Please design the post that carries the mount block of a bench-mounted robot arm. Two stand side by side on a rail, whose top is flat for 13 mm in front of the post's axis, and we need two a year.

Measure heights from the post's foot. An M8 screw comes up through the rail on the post's axis and projects 19 mm into the foot. The block, 20 mm thick, lies against the front face and is held by two M6 screws on the post's centre line, at 53 and 128 mm. They project 8 mm behind the block. We want to shift the block a little in height when we set the arm up.

The arm tips each post forward with up to 10 N m at the foot. Circuit boards behind the block leave 16 mm from the post's axis toward the middle of the stand. Above the block's screws the space is free. Dry laboratory.

The block must be adjustable in height, so fixed threads in the front face are wrong. A 30 mm aluminium profile with 8 mm slots takes M6 slot nuts at any height and needs no milling. Its half width of 15 mm clears the boards by 1 mm.

The post is sawn to 143 mm. That leaves 15 mm of slot above the upper screw, so the nut there is held over its full length.

The profile's 6.8 mm core hole is already the right size for an M8 tap. It is threaded 24 mm deep, 5 mm more than the screw needs. Tipping is resisted between the screw and the front of the rail's flat top: 10 N m / 0.013 m = 770 N, which an M8 screw with 19 mm of thread in aluminium carries easily.

The part in OpenSCAD (millimetres):

```openscad
// Post.

$fn = 96;

PROFILE = 30;  // 30 x 30, slot 8
PROFILE_R = 2;
SLOT_W = 8;
SLOT_LIP = 2.2;
SLOT_ROOM = 16.5;
SLOT_WALL = 3;
SLOT_DEPTH = 9;
CORE_D = 6.8;
POST_L = 143;
END_THREAD = 24;
eps = 0.01;

// One T-slot, open towards +x.
module profile_slot() {
    face = PROFILE / 2;
    floor_y = SLOT_ROOM / 2 - (SLOT_DEPTH - SLOT_LIP - SLOT_WALL);
    half = [
        [face + eps, SLOT_W / 2],
        [face - SLOT_LIP, SLOT_W / 2],
        [face - SLOT_LIP, SLOT_ROOM / 2],
        [face - SLOT_LIP - SLOT_WALL, SLOT_ROOM / 2],
        [face - SLOT_DEPTH, floor_y]
    ];
    polygon(concat(
        [for (p = half) [p[0], -p[1]]],
        [for (i = [len(half) - 1 : -1 : 0]) half[i]]
    ));
}

module profile_section() {
    difference() {
        offset(r = PROFILE_R)
            square(PROFILE - 2 * PROFILE_R, center = true);
        for (a = [0, 90, 180, 270])
            rotate(a) profile_slot();
        circle(d = CORE_D);
    }
}

difference() {
    linear_extrude(height = POST_L) profile_section();
    translate([0, 0, -eps])
        cylinder(d = 8, h = END_THREAD + eps);
}
```
